- Lines the underside of a fixed plastic jaw, which hangs a mirror monitor on the upper edge of an older mirror.
- Datum: the housing's outer back surface, measured outward along the jaw.
- Jaw: 16 mm wide, flat underneath; free from 0 to 19.5 mm, where it ends.
- Old mirror: its edge is 8 to 10 mm deep and lies against the back surface; hard plastic, often smooth.
- Up to 2.5 mm of the opening may be used for this part.
- Load: up to 76 N upward from the mirror's edge, when someone hangs on the monitor; 12 to 23 N of steady clamping otherwise.
- It must not let the edge creep outward as the van shakes, nor mark it.
- -20 to 80 C in sunlight; 60,000 a year.

Grip on smooth plastic without marking it calls for rubber. EPDM stands heat and sunlight, and pads this small are pressed and cured many at a time.

The pad is 17 x 14 mm, which leaves 1 mm of jaw showing on each side, and 1.8 mm thick. An 8 mm edge bears on about 4 x 14 mm between its grooves: 76 N is 1.4 MPa.

At the jaw's tip a bead 3 mm long stands 0.4 mm higher, so an edge that creeps outward has to climb before it can leave. Its inner side lies about 14 mm out from the back surface, clear of a 10 mm edge. The bead's outer corner is rounded by 1.5 mm to lead the mirror in.

Three shallow grooves, 0.4 mm deep, run across the direction of slip. They are widest at the surface, so the pad lifts straight out of its mould. The flat back is stuck to the jaw.

CAD program (FreeCAD, mm):

```python
"""Jaw pad. Stuck on at Z = 0; Y runs from the bead at its tip to the root."""

import FreeCAD as App
import Part
from FreeCAD import Vector

PAD_L = 17
PAD_W = 14
PAD_T = 1.8
PAD_GROOVES = (6, 10, 14)
BEAD_L = 3
BEAD_H = 0.4


def edges_along_x(shape, y, z):
    return [
        e for e in shape.Edges
        if all(abs(v.Y - y) < 1e-5 and abs(v.Z - z) < 1e-5 for v in e.Vertexes)
    ]


profile = Part.makePolygon([
    Vector(-PAD_W / 2, y, z)
    for y, z in [
        (0, 0),
        (PAD_L, 0),
        (PAD_L, PAD_T),
        (BEAD_L, PAD_T),
        (BEAD_L, PAD_T + BEAD_H),
        (0, PAD_T + BEAD_H),
        (0, 0),
    ]
])
pad = Part.Face(profile).extrude(Vector(PAD_W, 0, 0))
pad = pad.makeFillet(1.5, edges_along_x(pad, 0, PAD_T + BEAD_H))
pad = pad.makeFillet(0.3, edges_along_x(pad, BEAD_L, PAD_T + BEAD_H))

grooves = [
    Part.makeCylinder(1.3, PAD_W, Vector(-PAD_W / 2, y, PAD_T + 0.9), Vector(1, 0, 0))
    for y in PAD_GROOVES
]

result = pad.cut(grooves)
Part.show(result)
```
